Four of these bolts clamp a generator together lengthwise and fix it to its steel cradle. 1,200 a year.

- From the head's seat: a steel cheek of 9.53 mm, 252 mm of aluminium shell and end plates, a second cheek of 9.53, then an M12 flanged lock nut 14 mm high. The end should finish flush with the nut.
- Holes in cheeks and plates 13.5 mm; the channel through the shell is 13 mm at its narrowest.
- Tightened to 21 kN. The aluminium outgrows the bolt, so the force runs from 12 kN at -25 °C to 48 kN at the hottest.
- The seats yield at 235 MPa (cheek) and, close behind, 165 MPa (cast plate).
- Tightened from the head's end, in line with the bolt. Damp air.

The stack adds up to 285 mm, between the usual stock lengths, so the bolt is made to order: headed from 23MnB4 wire, thread rolled, then hardened to class 10.9. On the 84 mm² of an M12 thread, 48 kN is 570 MPa, seven tenths of that class's proof stress.

A plain 18 mm head would press far too hard on its seat. The head therefore grows a flange of 26 mm, which brings 48 kN over a 13.5 mm hole down to 124 MPa, under the yield of both cheek and casting. The flange is 3 mm high, with a radius of 0.6 where the shank meets it.

The head is 12 mm high with a 10 mm hexagon socket, 6 deep, for a key in line with the bolt. The shank stays at 12 mm, with half a millimetre to spare on each side in the channel, and a 1 mm chamfer at the point finds the nut.

The bolt is fitted bare. Paint, sprayed over the assembled machine, then keeps the damp air off its head, its end and the nut.

The part in build123d (millimetres):

```python
"""Cradle tie bolt."""

from build123d import *

HOUSING_LENGTH = 226
DRIVE_RIM, REAR_RIM = 18, 8
DRIVE_JOINT, REAR_JOINT = HOUSING_LENGTH / 2, -HOUSING_LENGTH / 2
DRIVE_FACE, REAR_FACE = DRIVE_JOINT + DRIVE_RIM, REAR_JOINT - REAR_RIM
BROKEN = 0.5
BOLT_D = 12
BOLT_HEAD_D = 18
BOLT_HEAD_EDGE = 1
BOLT_POINT = 1
BOLT_NECK = 0.6
BOLT_SOCKET, BOLT_SOCKET_DEPTH = 10, 6  # ISO 4762
BOLT_FLANGE, BOLT_FLANGE_RIM = 3, 2  # the head's flange, as wide as the nut's
NUT_HEIGHT = 14
FLANGE_D = 26
CRADLE_SHEET = 9.53
CRADLE_INSIDE = DRIVE_FACE - REAR_FACE  # bent to +0.6/0, and drawn as the tie bolts pull the cheeks in
CRADLE_TIE_LENGTH = round(CRADLE_INSIDE + 2 * CRADLE_SHEET + NUT_HEIGHT)


def half_section(points):
    """The outline of a round piece: (r, z), or (r, z, radius) at a rounded corner."""
    with BuildSketch(Plane.XZ) as outline:
        with BuildLine():
            Polyline(*[corner[:2] for corner in points], close=True)
        make_face()
        for r, z, radius in [corner for corner in points if len(corner) == 3]:
            fillet(outline.vertices().sort_by_distance((r, z))[0], radius)
    return outline.sketch


def tie_outline(length):
    """(r, z) of a tie bolt, from its point to its head."""
    r, head = BOLT_D / 2, BOLT_HEAD_D / 2
    return [(0, -length), (r - BOLT_POINT, -length), (r, BOLT_POINT - length), (r, 0, BOLT_NECK), (FLANGE_D / 2, 0),
            (FLANGE_D / 2, BOLT_FLANGE_RIM, BROKEN), (head, BOLT_FLANGE, BOLT_NECK), (head, BOLT_D, BOLT_HEAD_EDGE), (0, BOLT_D)]


length = CRADLE_TIE_LENGTH

with BuildPart() as bolt:
    revolve(half_section(tie_outline(length)), Axis.Z)
    with BuildSketch(Plane.XY.offset(BOLT_D)):
        RegularPolygon(BOLT_SOCKET / 2, 6, major_radius=False)
    extrude(amount=-BOLT_SOCKET_DEPTH, mode=Mode.SUBTRACT)

result = bolt.part
```
